Each arm of the robot is carried by a part that bridges two upright posts of the inner frame. There are two per robot, 40 a year, and one drawing should serve both sides.

Datum: halfway between the posts at shoulder height, y to the rear, z up. The posts are 20 mm square profiles at y = -150 and 150, each cross-drilled for M5 at z = -25 and 25. The shoulder joint's axis is at y = 8, z = 0. A 50 mm round spacer bears on your part there, held by three M5 screws that come from outside, on an 18 mm radius at -85, 35 and 155 degrees from y toward z. There is no access for nuts behind.

A child pulling sideways on a straight arm applies 150 N at 396 mm from the axis: 59 N m, in any direction the arm may point. Indoors, hidden.

With the arm pointing forward, the 59 N m bends the plate, and the side toward the farther post takes 59 x 158 / 300 = 31 N m. The 150 N itself pulls between the posts and adds 150 x 0.158 x 142 / 300 = 11 N m there, 42 N m in all. I take 6061-T6 plate, 6.35 mm thick and 76 mm high. Beside a 5 mm thread that gives 42,000 N mm / (71 x 6.35² / 6) = 88 MPa, against 240. With the arm hanging, the same moment twists the plate, at about 30 MPa.

The thickness also serves the joint's screws. The worst of the three pulls with about 1.1 kN, and since nuts can't be reached, I tap M5 right through the 6.35 mm.

The outline is a plain 320 x 76 mm rectangle with 5 mm corners, flush with the outer faces of the posts. It is laser-cut, and the threads are finished in a drill jig. Four 5.5 mm holes match the posts. The plate is flat and tapped through, so either face can look outward and one part fits both sides.

CAD program (CadQuery, mm):

```python
"""Shoulder plate, drawn lying flat: X is the brief's y, Y is its z, and Z runs through the thickness."""

import math
import cadquery as cq

THICK = 6.35
SHOULDER = (8, 780)
ARM_ANGLE = 40
SHOULDER_RANGE = (-30, 60)
STUD_R = 18
SHOULDER_PIN = ARM_ANGLE + sum(SHOULDER_RANGE) / 2
POST_Y = 150
POST = 20
SHOULDER_BOLT_DZ = 25


def polar(r, degrees):
    return r * math.cos(math.radians(degrees)), r * math.sin(math.radians(degrees))


def circle_of(r, count, first=0):
    return [polar(r, first + 360 * k / count) for k in range(count)]


SHOULDER_TAPS = [(SHOULDER[0] + y, z) for y, z in circle_of(STUD_R, 3, -30 - SHOULDER_PIN)]

result = (
    cq.Workplane("XY")
    .box(2 * POST_Y + POST, 76, THICK, centered=(True, True, False))
    .edges("|Z")
    .fillet(5)
    .faces(">Z")
    .workplane(origin=(0, 0, 0))
    .rarray(2 * POST_Y, 2 * SHOULDER_BOLT_DZ, 2, 2)
    .hole(5.5)
    .pushPoints(SHOULDER_TAPS)
    .hole(5)
)
```
